Each leg of a dancing toy needs a bar that swings from 2 degrees inward to 14.4 outward; one shape turned round should serve both sides, 200,000 a year. From the hip, a 5 mm post, it has a 5 mm ankle peg 56 mm below, a 4.2 mm crank pin circling at 4.8 mm radius about a point 28 inboard and 19 up, shared with the other leg, and a spring leaf 67 below and 4.75 outboard that it must press only when upright. A boot is hung on it between 33 and 45 below, the slot in the belly's wall, 22 to 24 below, leaves 6.2 mm inboard, and a neighbouring link, 12 to 44 below, leaves 2 outboard, over a depth of 10, and a child pulls with 30 N at 72 below, backward or outward; outward, the bar may bear on a ledge 3.6 above the hip from 21.7 inboard.

The bar is pulled far harder than it is driven, so it should bend before it snaps. That points to nylon, which also runs well on the posts and the pin.

- The shank is 6.6 mm wide and 10 deep, with pockets from both faces that leave 1.2 mm flanges and a 1.6 mm web. Outward, 30 N gives about 35 MPa below the hip. Backward it is about 50, close to the limit of moist nylon, so this needs a test.
- The lever is 2.2 mm thick and keeps to one side of the middle, so the turned-round twin fits beside it on the same pin. Its slot is 4.4 mm wide.
- A flat heel on the lever lands on the ledge at 14.6 degrees, just past the working swing, with up to 2,160 / 21.7 = 100 N.
- A spur with a round 3 mm end touches the leaf when the leg is upright.
- Two 3.4 mm pegs carry the boot and keep it from turning.
- A curved guard closes the belly's slot as the leg swings out.

CAD program (FreeCAD, mm):

```python
"""Leg strut."""

import FreeCAD as App
import Part
from FreeCAD import Vector
from math import asin, atan2, cos, degrees, dist, hypot, radians, sin, tan

WALL, RIB = 1.4, 1.2
DRAFT = 1.0
PIN_DRAFT = 0.6
PLAY = 0.2
BOSS_D = 5.0
HIP_X, HIP_Z, LEG_Y, LEG_DEPTH = 28, 76, -4, 10
STRUT_X = (22.8, 29.4)
ANKLE_Z = 20
HIP_POST_D = 5
HIP_STOP, HIP_GUARD_R, HIP_GUARD_ARC = 14.6, 20.7, (12, 33)  # the outward stop; the guard that closes the belly's slot behind the strut
LEG_LEVER_T, LEG_LEVER_GAP, LEG_LEVER_WIDTH, HIP_BOSS_D = 2.2, 0.15, 12, 8.4
STRUT_PEG_Z, STRUT_PEG_D = (33, 41), 3.4
ROLLER_D = 8
AXLE_BOSS = 0.3
TRUCK_Y = (-22, 26)
LEAF_T = 0.2
LEAF_BEND = 4
SPUR_X = 4.75
SPUR_D = 3
CRANK_Z = 95
MOTOR_SLEEVE_Z = (61.1, 79.6)
LEG_THROW = 4.8
CRANK_PIN_D = 4.2
X = Vector(1, 0, 0)
Y = Vector(0, 1, 0)
PIN_LEAN = tan(radians(PIN_DRAFT))


def swung(x, z, angle):
    """A place (x, z) turned about the origin, as the left leg turns when it swings out."""
    return x * cos(radians(angle)) - z * sin(radians(angle)), x * sin(radians(angle)) + z * cos(radians(angle))


def outline(places, y):
    """Closed polygon through places (x, z) at y."""
    points = [Vector(x, y, z) for x, z in places]
    return Part.makePolygon(points + points[:1])


def slot(along, start, end, width):
    """A slot as thick as the lever, between two centres at distances from the hip."""
    a, b = along * start, along * end
    end_r, side = along * (width / 2), along.cross(Y) * (width / 2)
    wire = Part.Wire([
        Part.LineSegment(a + side, b + side).toShape(),
        Part.Arc(b + side, b + end_r, b - side).toShape(),
        Part.LineSegment(b - side, a - side).toShape(),
        Part.Arc(a - side, a - end_r, a + side).toShape(),
    ])
    return Part.Face(wire).extrude(Y * -LEG_LEVER_T)


def guard(y, inset):
    """Outline of the guard at y, with all its sides moved inward by inset."""
    middle = sum(HIP_GUARD_ARC) / 2

    def arc(r):
        half = (HIP_GUARD_ARC[1] - HIP_GUARD_ARC[0]) / 2 - degrees(asin(inset / r))
        places = [swung(0, -r, -angle) for angle in (middle - half, middle, middle + half)]
        return [Vector(x, y, z) for x, z in places]

    outside, inside = arc(HIP_GUARD_R - inset), arc(HIP_GUARD_R - WALL + inset)
    return Part.Wire([
        Part.Arc(*outside).toShape(),
        Part.LineSegment(outside[2], inside[2]).toShape(),
        Part.Arc(*inside[::-1]).toShape(),
        Part.LineSegment(inside[0], outside[0]).toShape(),
    ])


def post(d, tip, root, place=(0, 0)):
    """A drafted post or core pin along Y: d across at its tip, wider toward its root."""
    length = abs(root - tip)
    return Part.makeCone(d / 2, d / 2 + length * PIN_LEAN, length, Vector(place[0], tip, place[1]), Y * (root - tip))


def lead_in(d, mouth, bottom, size, place=(0, 0)):
    """The chamfer at the mouth of a bore that runs from there toward `bottom`."""
    return Part.makeCone(d / 2 + size, d / 2 - 0.1, size + 0.1, Vector(place[0], mouth, place[1]), Y * (bottom - mouth))


def blade(wide, high, tip, root, place, angle=0):
    """A drafted rib along Y: wide (x) by high (z) at its tip, larger toward its root."""
    ends = []
    for y, more in ((tip, 0), (root, abs(root - tip) * PIN_LEAN)):
        w, h = wide / 2 + more, high / 2 + more
        ends.append(outline([(-w, -h), (w, -h), (w, h), (-w, h)], y))
    solid = Part.makeLoft(ends, True, True)
    solid.rotate(Vector(0, 0, 0), Y, angle)
    solid.translate(Vector(place[0], 0, place[1]))
    return solid


def web(start, end, tip, root, thick=RIB):
    """A rib along Y that stands between two places (x, z)."""
    (x0, z0), (x1, z1) = start, end
    return blade(dist(start, end), thick, tip, root, ((x0 + x1) / 2, (z0 + z1) / 2), -degrees(atan2(z1 - z0, x1 - x0)))


LEG_LENGTH = HIP_Z - ANKLE_Z
TRUCK_MIDDLE = sum(TRUCK_Y) / 2
ROLLER_Y = TRUCK_Y[1] - TRUCK_MIDDLE - AXLE_BOSS - PLAY  # of its outer face, from the truck's middle
LEAF_SLOPE = tan(radians(LEAF_BEND / 2))
LEAF_CREST = ROLLER_D + (ROLLER_Y - 0.3) * LEAF_SLOPE  # of its underside
SPUR = (SPUR_X, LEAF_CREST - (TRUCK_MIDDLE - LEG_Y - LEG_DEPTH / 2) * LEAF_SLOPE + LEAF_T + SPUR_D / 2 - HIP_Z)


def make_strut():
    """Left leg, from its hip, with the slotted lever that rides on the crank pin; turned round it is the right leg."""
    front, rear = LEG_LEVER_GAP - LEG_DEPTH / 2, LEG_LEVER_GAP + LEG_DEPTH / 2
    inner, outer = (x - HIP_X for x in STRUT_X)
    middle, reach = (inner + outer) / 2, hypot(HIP_X, CRANK_Z - HIP_Z)
    ankle = (0, -LEG_LENGTH)

    # lever
    roof = MOTOR_SLEEVE_Z[1] - HIP_Z  # its heel lands flat on the motor's sleeve, and takes a pull on the boot off the crank pin
    heel = [swung(x - HIP_X, z, -HIP_STOP) for x, z in ((-5, roof + 7), (-1.5, roof), (7, roof))]
    lever = Part.Face(outline([(0, 0), *heel, (inner + 0.5, -13)], 0)).extrude(Y * -LEG_LEVER_T)
    along = Vector(-HIP_X, 0, CRANK_Z + LEG_THROW - HIP_Z)
    along.normalize()
    lever = lever.fuse(slot(along, LEG_LEVER_WIDTH / 2, reach + LEG_THROW, LEG_LEVER_WIDTH))
    travel = LEG_THROW + 0.2
    lever = lever.cut(slot(along, reach - travel, reach + travel, CRANK_PIN_D + PLAY))

    ribs = []
    for face in (front, rear):
        ribs += [
            Part.makeLoft([guard(0, 0), guard(face, abs(face) * PIN_LEAN)], True, True),  # guard
            web(ankle, SPUR, face, 0, SPUR_D - 0.2),  # spur that presses the brake leaf
            post(SPUR_D, face, 0, SPUR),
            blade(outer - inner - 0.1, LEG_LENGTH, face, 0, (middle, -LEG_LENGTH / 2)),
            post(HIP_BOSS_D, face, 0),
            post(BOSS_D + 2.6, face, 0, ankle),
        ]
    strut = lever.multiFuse(ribs).removeSplitter()

    cuts = []
    for face in (front, rear):
        way = face / abs(face)
        # pockets; the upper one ends in a slant
        half = (outer - inner) / 2 - RIB
        slope = (24.5 - 21) / (2 * half)
        upper, lower = [], []
        for y, inset in ((face, 0), (way * 0.8, (abs(face) - 0.8) * tan(radians(DRAFT)))):
            left, right = middle - half + inset, middle + half - inset
            rise = inset * hypot(1, slope)
            upper.append(outline([
                (left, -6 - inset),
                (left, -21 - inset * slope + rise),
                (right, -24.5 + inset * slope + rise),
                (right, -6 - inset),
            ], y))
            top, bottom = -40.3 + 21.6 / 2 - inset, -40.3 - 21.6 / 2 + inset
            lower.append(outline([(left, top), (left, bottom), (right, bottom), (right, top)], y))
        cuts += [Part.makeLoft(upper, True, True), Part.makeLoft(lower, True, True)]
        for place in ((0, 0), ankle):
            cuts.append(post(HIP_POST_D + 0.35, 0, face, place))
            cuts.append(lead_in(HIP_POST_D + 0.45, face, 0, 0.3, place))
    cuts.append(Part.makeCylinder(1.8 / 2, rear - front, Vector(middle - 0.4, front, -26), Y))
    for tool in cuts:
        strut = strut.cut(tool)

    # pegs that carry the boot
    pegs = [
        Part.makeCylinder(STRUT_PEG_D / 2, 4.5, Vector(inner + 0.5, LEG_LEVER_GAP, z - HIP_Z), X * -1)
        for z in STRUT_PEG_Z
    ]
    return strut.multiFuse(pegs).removeSplitter()


result = make_strut()
Part.show(result)
```
